Ten loose wires, each 1.4 mm over the insulation, leave a small motor through a window in its cast rear cover. We need a piece that guards them from the metal edge and keeps a pull on the wires off the solder joints inside.

Take the cover's outer face as datum and the motor axis as centre. The wall is 1.6 mm thick. The window is 5.6 mm radially by 12.2 mm across, with 2.5 mm corners, centred 10.6 mm from the axis. Outside, a bearing boss of 13.6 mm diameter stands on the axis, and the flat face ends at about 16.9 mm radius. Inside, a hub of 14.1 mm diameter stands on the axis, and a circuit board lies 4.2 mm from the datum. The wires are threaded before soldering, in two rows of five at 2.2 mm pitch. The space is dry. Yearly need: 30,000.

The piece has to snap in from outside and grip wires, so it must be soft: moulded TPE. Its neck fills the window. Behind the 1.6 mm wall a bead stands out 0.8 mm all round and tapers at 25° over 1.8 mm, back to about the window's size, so it pushes in easily and resists being pulled out. It ends 0.8 mm short of the board. On the side toward the axis I cut the bead to 7.15 mm radius, clear of the hub.

Outside, a 1.4 mm flange spreads over a 76° sector between the boss and 16.6 mm radius, and stops the grommet from going through. The neck continues to 3 mm outside the cover, which lengthens the grip on the wires. The ten holes are 1.3 mm, so each squeezes its wire by 0.1 mm. That leaves 0.9 mm of rubber between holes and 0.68 mm at the edge where it is thinnest, in the rounded corners of the bead's tip.

CAD program (build123d, mm):

```python
"""Grommet. Its flange lies under z = 0, on the cast rear cover, here called the bell."""

import math
from build123d import *

BOSS_D = 13.6
REAR_FLOOR = 1.6
BELL_HUB_D = 14
EXIT_ANGLE, EXIT_R, EXIT_PITCH, WIRE_D = 300, 10.6, 2.2, 1.4
WINDOW = (5.6, 12.2, 2.5)  # radial, across, corner
GROMMET_T, GROMMET_NECK, GROMMET_R, GROMMET_SPAN = 1.4, 3, 16.6, 76
BEAD, BEAD_L, BEAD_RAMP, WIRE_GRIP = 0.8, 1.8, 25, 0.1  # the grommet squeezes each wire, and its bead takes a pull off the board
LEAD_IN = 0.3
WIRES = {
    "U": ("#e8e8e0", (-1, 2), [(-3.5, -9, 10.5), (-10.5, -14.5, 5), (-29.5, -6.5, -1), (-48, 6, 5.5), (-55.5, 18, 16.5), (-52.5, 31.5, 23)], (-0.2, 2), (-1, 2)),
    "V": ("#202020", (1, 2), [(-5, -9, 10), (-14, -14.5, -4), (-29, -6.5, -3.5), (-48.5, 6.5, 4.5), (-55.5, 19.5, 15.5), (-53, 31.5, 21)], (-1.55, 1.25), (-1, 1)),
    "W": ("#8a6238", (1, 1), [(-6.5, -8.5, 10.5), (-15.5, -13.5, 1), (-33.5, -5.5, -6.5), (-48, 7.5, 2.5), (-54.5, 20.5, 13.5), (-54.5, 32, 19)], (-2, -0.2), (-1, -1)),
    "NTC1": ("#dc9aa2", (1, 0), [(-8, -8, 10), (-13, -11.5, 7), (-26.5, -7.5, 5), (-50.5, 5, 4), (-59.5, 19, 13), (-58.5, 33, 18)], (1.55, -1.25), (1, -2)),
    "+5V": ("#c8463c", (1, -2), [(-11, -7, 6.5), (-16.5, -11, 3), (-28.5, -7, 2), (-52.5, 6, 0.5), (-60, 20, 11.5), (-58.5, 33, 16.5)], (0.2, -2), (1, -1)),
    "NTC2": ("#7462a8", (1, -1), [(-9.5, -8, 6.5), (-17.5, -9, -5.5), (-27, -2, -4.5), (-44, 6.5, 8.5), (-57, 16, 17), (-55, 32, 22.5)], (0.4, 0.55), (1, 0)),
    "H1": ("#d8c81e", (-1, 1), [(-4.5, -10, 6), (-14.5, -12.5, -6), (-27.5, -6, 0.5), (-46, 4.5, 9.5), (-57, 16.5, 15.5), (-55.5, 32, 21)], (-0.4, -0.55), (-1, 0)),
    "GND": ("#2f7cba", (-1, 0), [(-5, -9.5, 4.5), (-14, -11.5, -9), (-27, -4.5, -1), (-44.5, 3.5, 11.5), (-62.5, 17, 12), (-57.5, 32.5, 20)], (-1.25, -1.55), (-1, -2)),
    "H2": ("#4c9c48", (-1, -1), [(-8, -8.5, 4), (-18, -10.5, -10), (-29, -3.5, -4.5), (-44, 5, 10.5), (-56.5, 15.5, 18), (-53.5, 31.5, 24)], (1.25, 1.55), (1, 2)),
    "H3": ("#8c949c", (-1, -2), [(-10, -8, 3), (-17.5, -9, -9.5), (-30, -2, -7), (-46.5, 6, 6.5), (-59, 15, 16.5), (-56, 32.5, 22.5)], (2, 0.2), (1, 1)),
}
UP = (Align.CENTER, Align.CENTER, Align.MIN)


def polar(r, angle):
    return r * math.cos(math.radians(angle)), r * math.sin(math.radians(angle))


def exit_hole(row, place):
    """A wire's hole in board and grommet."""
    return Vector(EXIT_R + row * EXIT_PITCH / 2, place * EXIT_PITCH).rotate(Axis.Z, EXIT_ANGLE)


with BuildPart() as grommet:
    with BuildSketch() as flange:
        Polygon((0, 0), polar(2 * GROMMET_R, EXIT_ANGLE - GROMMET_SPAN / 2), polar(2 * GROMMET_R, EXIT_ANGLE + GROMMET_SPAN / 2), align=None)
        Circle(GROMMET_R, mode=Mode.INTERSECT)
        Circle(BOSS_D / 2 + LEAD_IN / 2, mode=Mode.SUBTRACT)
        fillet(flange.vertices(), GROMMET_T / 2)
    extrude(amount=-GROMMET_T)
    with BuildSketch(Plane.XY.offset(-GROMMET_NECK)):
        with PolarLocations(EXIT_R, 1, EXIT_ANGLE):
            RectangleRounded(*WINDOW)
    extrude(amount=GROMMET_NECK + REAR_FLOOR)
    with BuildSketch(Plane.XY.offset(REAR_FLOOR)):
        with PolarLocations(EXIT_R, 1, EXIT_ANGLE):
            RectangleRounded(WINDOW[0] + 2 * BEAD, WINDOW[1] + 2 * BEAD, WINDOW[2] + BEAD)
    extrude(amount=BEAD_L, taper=BEAD_RAMP)
    with Locations((0, 0, REAR_FLOOR)):  # clear of the bell's hub
        Cylinder(BELL_HUB_D / 2 + LEAD_IN / 2, BEAD_L, align=UP, mode=Mode.SUBTRACT)
    with Locations(*[exit_hole(*wire[1]) for wire in WIRES.values()]):
        Hole((WIRE_D - WIRE_GRIP) / 2)

result = grommet.part
```
